A small circuit board on the front of a switch watches its fuses. The board is live at up to 690 V and needs a housing. 20,000 a year.

Datum: X from the centreline, Y up from the fuses' middle, Z out from the mounting plate.

- The board covers X ±39.5, Y −40 to 30.5, with its front at Z 156.6. Screws of 2.9 × 9.5 mm come from behind at X ±34, Y −34 and 25.5, and reach Z 162.5.
- The housing stands on a curved window: Z 127.2 at Y −43.5, Z 131.8 at Y 38, radius 2,447 mm.
- A display lens, 12.6 × 10.6 mm, shows at X −6, Y 4.5.
- Key plungers, 3.5 mm thick, end at Z 167.6, at (12, 9.8), (12, −0.8) and (23, 4.5).
- A key film is stuck on the front round the display.
- A signal plug enters from below at X −15; it needs 18 mm of width, Z 140 to 155.
- The cabinet door is at Z 190.

The shell is the main barrier round live electronics, so it has no openings beyond those it needs. PC-ABS V0 moulds cleanly, resists flame and takes adhesive for the film.

It is 86 mm wide and 81.5 mm high, with a 2.2 mm wall and a front at Z 167. The rim is cut to the window's curve, so it closes without a gasket. Four bosses reach down to the board; the screws from behind clamp the board between them and its supports, and no screw head shows on the front.

The front has a 13 × 11 mm opening for the lens and three 4.1 mm holes for the plungers. A bezel raised 0.4 mm frames the display and locates the film.

The plug's opening is 18.4 mm wide at the lower edge, with a 6 mm tab projecting in front of it. A slide forms this opening, the back of the tab and, across the tab's 33 mm of width, the wall from there to the rim; everything else draws straight out of the mould.

The part in FreeCAD (millimetres):

```python
"""Monitor shell."""

import math

import FreeCAD as App
import Part
from FreeCAD import Vector

DRAFT = 0.55
BOTH = (-1, 1)
HALF_W = 124.7
CROWN_R = 2450
CROWN_Y = 133
CROWN_Z = 136.4
PANE_DROP = 2.8
LIP_Z = 114
SHELL_X, SHELL_Y, SHELL_Z, SHELL_WALL, TAB_X = 43, (-43.5, 38), 167, 2.2, (-31.5, 1.5)
BEZEL = (-14.3, 4, -6, 15)
SCREEN = (-6, 4.5)
SCREEN_SIZE = (13, 11)
KEYS = [(12, 9.8), (12, -0.8), (23, 4.5)]
PLUNGER_D = 3.5
BOARD_T = 1.6
BOARD_Z = 155
BOARD_TOP, SOCKET_X = BOARD_Z + BOARD_T, sum(TAB_X) / 2
PILLARS = [(s * 34, y) for s in BOTH for y in (-34, 25.5)]


def radius_arc(start, end, radius, axis):
    """An arc from start to end that bulges towards (end - start) x axis."""
    chord = end - start
    sagitta = radius - math.sqrt(radius**2 - (chord.Length / 2) ** 2)
    middle = (start + end) * 0.5 + chord.cross(axis).normalize() * sagitta
    return Part.Arc(start, middle, end).toShape()


def shell_form(wall):
    side, front, (low, high) = SHELL_X - wall, SHELL_Z - wall, SHELL_Y

    # seen from the end
    points = [
        Vector(side - 9, -50, front),
        Vector(side, -50, front - 4),
        Vector(side + 0.5, -50, LIP_Z),
        Vector(-side - 0.5, -50, LIP_Z),
        Vector(-side, -50, front - 4),
        Vector(-side + 9, -50, front),
    ]
    edges = [radius_arc(points[0], points[1], 16, Vector(0, 1, 0))]
    edges += Part.makePolygon(points[1:5]).Edges
    edges.append(radius_arc(points[4], points[5], 16, Vector(0, 1, 0)))
    edges.append(Part.LineSegment(points[5], points[0]).toShape())
    form = Part.Face(Part.Wire(edges)).extrude(Vector(0, 100, 0))

    # seen from the side
    points = [
        Vector(-50, high - wall - 7.3, SHELL_Z + 1),
        Vector(-50, low + wall + 0.5, SHELL_Z + 1),
        Vector(-50, low + wall - 0.1, LIP_Z),
        Vector(-50, high - wall + 0.5, LIP_Z),
    ]
    edges = Part.makePolygon(points[::-1]).Edges
    edges.append(radius_arc(points[0], points[3], 210, Vector(-1, 0, 0)))
    form = form.common(Part.Face(Part.Wire(edges)).extrude(Vector(100, 0, 0)))

    if not wall:
        form = form.makeFillet(1.5, [e for e in form.Edges if e.CenterOfMass.z > LIP_Z + 1 and e.CenterOfMass.y > 20])
    return form


inside, low = SHELL_Z - SHELL_WALL, SHELL_Y[0]
cavity = shell_form(SHELL_WALL)
shell = shell_form(0).cut(cavity)

# round the inside corners, but not the shallow bends where the ceiling starts to curve
bend_x = SHELL_X - SHELL_WALL - 9
corners = [
    e.CenterOfMass
    for e in cavity.Edges
    if e.CenterOfMass.z > LIP_Z + 1 and abs(abs(e.CenterOfMass.x) - bend_x) > 0.1
]
shell = shell.makeFillet(
    SHELL_WALL / 2,
    [e for e in shell.Edges if any(e.CenterOfMass.distanceToPoint(c) < 0.01 for c in corners)],
)

# cut the rim to the curved front of the window
shell = shell.cut(
    Part.makeCylinder(CROWN_R - PANE_DROP, 2 * HALF_W, Vector(-HALF_W, CROWN_Y, CROWN_Z - CROWN_R), Vector(1, 0, 0))
)

# tab over the signal plug
tab = Part.makePolygon([
    Vector(TAB_X[0], low + 1, SHELL_Z),
    Vector(TAB_X[0], low - 6, SHELL_Z),
    Vector(TAB_X[0], low - 6, inside + 0.2),
    Vector(TAB_X[0], low + 1, inside),
    Vector(TAB_X[0], low + 1, SHELL_Z),
])
shell = shell.fuse(Part.Face(tab).extrude(Vector(TAB_X[1] - TAB_X[0], 0, 0))).removeSplitter()

# for a three-pole 5.08 plug, 15 high
shell = shell.cut(Part.makeBox(2 * 9.2, 3, 15.9, Vector(SOCKET_X - 9.2, low, BOARD_Z - 15.6)))

# bezel, with the openings for the screen and the keys
x0, x1, y0, y1 = BEZEL
shell = shell.fuse(Part.makeBox(x1 - x0, y1 - y0, 0.4, Vector(x0, y0, SHELL_Z))).removeSplitter()
wide, high = SCREEN_SIZE
depth = SHELL_Z + 0.5 - inside
openings = [Part.makeBox(wide, high, depth, Vector(SCREEN[0] - wide / 2, SCREEN[1] - high / 2, inside))]
openings += [Part.makeCylinder((PLUNGER_D + 0.6) / 2, depth, Vector(x, y, inside)) for x, y in KEYS]
shell = shell.cut(openings)

# pillars for the board, narrowing by the draft, with screw holes
rise = inside + 0.5 - BOARD_TOP
tip = 6.4 / 2 - rise * math.tan(math.radians(DRAFT))
pillars = [Part.makeCone(6.4 / 2, tip, rise, Vector(x, y, inside + 0.5), Vector(0, 0, -1)) for x, y in PILLARS]
shell = shell.fuse(pillars).removeSplitter()
shell = shell.cut([Part.makeCylinder(2.3 / 2, inside - 0.3 - BOARD_TOP, Vector(x, y, BOARD_TOP)) for x, y in PILLARS])

result = shell
Part.show(result)
```
